This is the front half of a tilting camera housing in the nose of a toy quadcopter. Datum: the tilt axis, along x; the lens looks toward −y; z is up when level.

- Rear half: meets it at y 0, 23.6 wide, 21.6 high. Its +x wall has a 4.25 notch about the tilt axis for a full pivot, and its own lugs stop the camera about 3° past level.
- Sensor board: 20.8 × 14, front face at y −2.6, with holes at (8.6, 4.6) and (−8.6, −4.6) in x, z. Its 9 mm lens ends at y −13.4.
- Window: flange 11.2 across, back face at y −13.5, held by a ring of 13.2.
- Cheeks 26.4 apart, with 4.4 bearing seats from x ±13.2 to ±14.4.
- Crank on the +x end: 3 mm bore, flat 1 mm above the axis, from x 14.75 to 17.5.
- The 1 mm camera lead leaves through the −x bearing.
- Fixed pads on the cheeks, reaching in to x ±12.2, y −1.9 to −0.5, z −3 to −9.5, are the end stops.

It tilts 90° down. A finger may push the nose with 5 N at either end. Yearly need: 100,000.

Splitting the housing through the tilt axis lets this half draw straight along the lens, pivots included, so it is injection moulded in ABS with 1.2 mm walls.

The right pivot is a full 4.2 mm pin, all on this half because it carries the crank's torque; it ends in the 3 mm flatted seat. The left pivot is half of a tube with a 2.2 mm bore. The lead passes along the axis and only twists.

Two bosses end at y −2.6, so the screws from behind clamp the sensor board and close the housing together. The barrel, nearly 18 mm across, reaches y −15.5. Its 13.3 mm recess, 2 mm deep, seats the window and ring.

A lug on each side meets the cheek's pad about 3° past straight down. A push of 5 N at 15.5 mm puts 78 / 8.3 / 2 = 4.7 N on each, and the shell takes it.

CAD program (FreeCAD, mm):

```python
"""Camera front."""

import FreeCAD as App
import Part
from FreeCAD import Vector
from math import cos, radians, sin, tan

WALL = 1.2
DRAFT = 1
BOSS_DRAFT = 0.5
PLAY = 0.25
SLOT_HALF = 13.2
SMALL_SCREW = dict(d=1.4, head=(2.7, 1.15), pilot=1.1, clear=1.7, boss=3.2, bore=3.1)
CAM_W, CAM_H, CAM_FRONT, CAM_BACK, CAM_FRONT_R, CAM_BACK_R, CAM_BEVEL = 23.6, 21.6, 9.5, 7.4, 7, 3, 0.8
BARREL_D, BARREL_L, BARREL_NOSE_D, BARREL_CONE, BROW_TAB_W = 17.8, 15.5, 14.8, 2, 6.4
BEZEL_D = 13.2
BEZEL_H = 2
LENS_D = 9
TRUNNION_D = 4.2
TRUNNION_BORE = 2.2
COLLAR_D = 5.6
STOP_W, STOP_GAP, STOP_R, STOP_LUG = 1.6, 0.4, (9.5, 8.3), 1.2  # end stops, 3 degrees past level and past straight down
CAM_SCREWS, SENSOR_Y, SENSOR_T = [(8.6, 4.6), (-8.6, -4.6)], -1.6, 1  # x and z; back of the sensor board
CRANK_X = 14.75
CRANK_HUB = 1.55
CRANK_T = 1.2
SEAT_D = 3
SEAT_FLAT = 1

X_AXIS = Vector(1, 0, 0)
Y_AXIS = Vector(0, 1, 0)


def polar(r, angle, z=0):
    return Vector(r * cos(radians(angle)), r * sin(radians(angle)), z)


def z_to_y(shape):
    """Turn a shape built along z so that it runs along y."""
    return shape.rotated(Vector(0, 0, 0), X_AXIS, -90)


def post(at, d, z0, z1, draft=BOSS_DRAFT):
    """A round boss or core pin from z0 to z1: d across at its tip z1, thicker toward its root."""
    height = abs(z1 - z0)
    base, direction = Vector(at[0], at[1], z0), Vector(0, 0, z1 - z0)
    if not draft:
        return Part.makeCylinder(d / 2, height, base, direction)
    root = d / 2 + height * tan(radians(draft))
    return Part.makeCone(root, d / 2, height, base, direction)


def rib(x0, x1, y0, y1, z0, z1, draft=BOSS_DRAFT):
    """A rib or rectangular core from z0 to z1, of the given plan at its tip z1."""
    grow = abs(z1 - z0) * tan(radians(draft))
    x0, x1 = min(x0, x1), max(x0, x1)
    y0, y1 = min(y0, y1), max(y0, y1)
    wires = []
    for z, more in ((z0, grow), (z1, 0)):
        corners = [
            Vector(x0 - more, y0 - more, z),
            Vector(x1 + more, y0 - more, z),
            Vector(x1 + more, y1 + more, z),
            Vector(x0 - more, y1 + more, z),
        ]
        wires.append(Part.makePolygon(corners + corners[:1]))
    return Part.makeLoft(wires, True, True)


def wall_boss(at, d, z0, z1, toward):
    """A screw boss, d across at its tip z1, that runs out into the wall in the direction toward."""
    wires = []
    for z, size in ((z0, d + 2 * abs(z1 - z0) * tan(radians(BOSS_DRAFT))), (z1, d)):
        near = Vector(at[0], at[1], z)
        far = near + polar(6, toward)
        along, across = polar(size / 2, toward), polar(size / 2, toward + 90)
        wires.append(Part.Wire([
            Part.LineSegment(near - across, far - across).toShape(),
            Part.Arc(far - across, far + along, far + across).toShape(),
            Part.LineSegment(far + across, near + across).toShape(),
            Part.Arc(near + across, near - along, near - across).toShape(),
        ]))
    return Part.makeLoft(wires, True, True)


def outward(at):
    return 0 if at[0] > 0 else 180


def pin_x(d, x0, x1):
    return Part.makeCylinder(d / 2, abs(x1 - x0), Vector(min(x0, x1), 0, 0), X_AXIS)


def pin_y(at, d, y0, y1, draft=BOSS_DRAFT):
    """As post, but along y; at is x and z."""
    return z_to_y(post((at[0], -at[1]), d, y0, y1, draft))


def pilot(at, screw, z0, z1):
    """The pilot hole of a thread-forming screw, with its lead-in at z0."""
    way = 1 if z1 > z0 else -1
    return post(at, screw["pilot"], z0, z1, 0).fuse(post(at, screw["pilot"], z0 - way * 0.05, z0 + way * 0.25, 45))


def camera_body(way, wall=0):
    """The front (-1) or back (1) of the camera's housing; with wall, the room inside it."""
    depth, corner = (CAM_BACK, CAM_BACK_R) if way > 0 else (CAM_FRONT, CAM_FRONT_R)
    end = way * (depth - wall)
    inset = wall + abs(end) * tan(radians(DRAFT))
    x, z = CAM_W / 2 - inset, CAM_H / 2 - inset
    body = z_to_y(rib(-x, x, -z, z, 0, end, DRAFT))
    edges = [e for e in body.Edges if abs(e.CenterOfMass.y - end) < 0.01 and abs(e.CenterOfMass.x) < 0.01]
    body = body.makeFillet(corner - wall, edges)
    if not wall:
        edges = [e for e in body.Edges if abs(e.CenterOfMass.x) > CAM_W / 2 - 1 and abs(e.CenterOfMass.y) > 0.1]
        body = body.makeChamfer(CAM_BEVEL, edges)
    return body


def half_space(way):
    return Part.makeBox(60, 30, 60, Vector(-30, min(0, way * 30), -30))


def trunnion_collars():
    return [pin_x(COLLAR_D, side * (CAM_W / 2 - 0.5), side * (SLOT_HALF - PLAY)) for side in (1, -1)]


def stop_lugs(way):
    """On the housing's sides: those of the back (1) meet the cheeks' pads past level, those of the front (-1) past straight down"""
    low, high, reach = (1 - COLLAR_D / 2, -STOP_R[0], STOP_LUG) if way > 0 else (STOP_W + 2 * STOP_GAP, STOP_W + 2 * STOP_GAP + STOP_LUG, -STOP_R[1])
    draft = abs(reach) * tan(radians(BOSS_DRAFT))
    return [z_to_y(rib(side * (CAM_W / 2 - 0.8), side * (SLOT_HALF - PLAY - 0.02 - draft), -low, -high, 0, reach)) for side in (1, -1)]


def hollow_trunnion():
    return pin_x(TRUNNION_D, -CAM_W / 2, -CRANK_X)


def trunnion_bore():
    return pin_x(TRUNNION_BORE, WALL + 1 - CAM_W / 2, -CRANK_X - 1)


def flatted_seat(x0, x1):
    """The shaft end that carries a crank, its flat upward."""
    seat = pin_x(SEAT_D, x0, x1)
    seat = seat.makeChamfer(0.3, [e for e in seat.Edges if abs(e.CenterOfMass.x - x1) < 0.01])
    return seat.cut(Part.makeBox(x1 - x0 + 2, SEAT_D + 2, SEAT_D, Vector(x0 - 1, -SEAT_D / 2 - 1, SEAT_FLAT)))


def make_camera_front():
    seat, sensor_face = BEZEL_H - BARREL_L, SENSOR_Y - SENSOR_T

    room = camera_body(-1, WALL)
    room = room.fuse(pin_y((0, 0), BARREL_D - 2 * WALL - 0.4, -1, seat + WALL)).removeSplitter()
    for at in CAM_SCREWS:
        boss = wall_boss((at[0], -at[1]), SMALL_SCREW["boss"], -CAM_FRONT, sensor_face, outward(at))
        room = room.cut(z_to_y(boss))

    nose = Part.makeCone(BARREL_NOSE_D / 2, BARREL_D / 2 - 0.1, BARREL_CONE, Vector(0, -BARREL_L, 0), Y_AXIS)
    barrel = Part.makeCone(BARREL_D / 2 - 0.1, BARREL_D / 2 + 0.1, BARREL_L - BARREL_CONE - 1, Vector(0, BARREL_CONE - BARREL_L, 0), Y_AXIS)
    front = camera_body(-1).fuse(nose.fuse(barrel)).removeSplitter()
    brow_tab = rib(-BROW_TAB_W / 2, BROW_TAB_W / 2, -BARREL_NOSE_D / 2 - 0.4, -BEZEL_D / 2 + 1.5, seat + 0.5, 0.2 - BARREL_L, 6)
    front = front.fuse(z_to_y(brow_tab)).removeSplitter()
    front = front.cut(room)
    front = front.cut(pin_y((0, 0), BEZEL_D + 0.1, -BARREL_L - 1, seat))
    front = front.cut(pin_y((0, 0), LENS_D + 0.2, seat - 1, seat + 2, 0))

    # trunnions, stop lugs and pilot holes
    front = front.multiFuse(stop_lugs(-1)).removeSplitter()
    front = front.multiFuse([part.common(half_space(-1)) for part in (*trunnion_collars(), hollow_trunnion())]).removeSplitter()
    front = front.multiFuse([pin_x(TRUNNION_D, CAM_W / 2 - WALL + 0.2, CRANK_X), flatted_seat(CRANK_X, CRANK_X + CRANK_HUB + CRANK_T)]).removeSplitter()
    front = front.cut(trunnion_bore())
    for x, z in CAM_SCREWS:
        front = front.cut(z_to_y(pilot((x, -z), SMALL_SCREW, sensor_face, sensor_face - 4.8)))
    return front.removeSplitter()


result = make_camera_front()
Part.show(result)
```
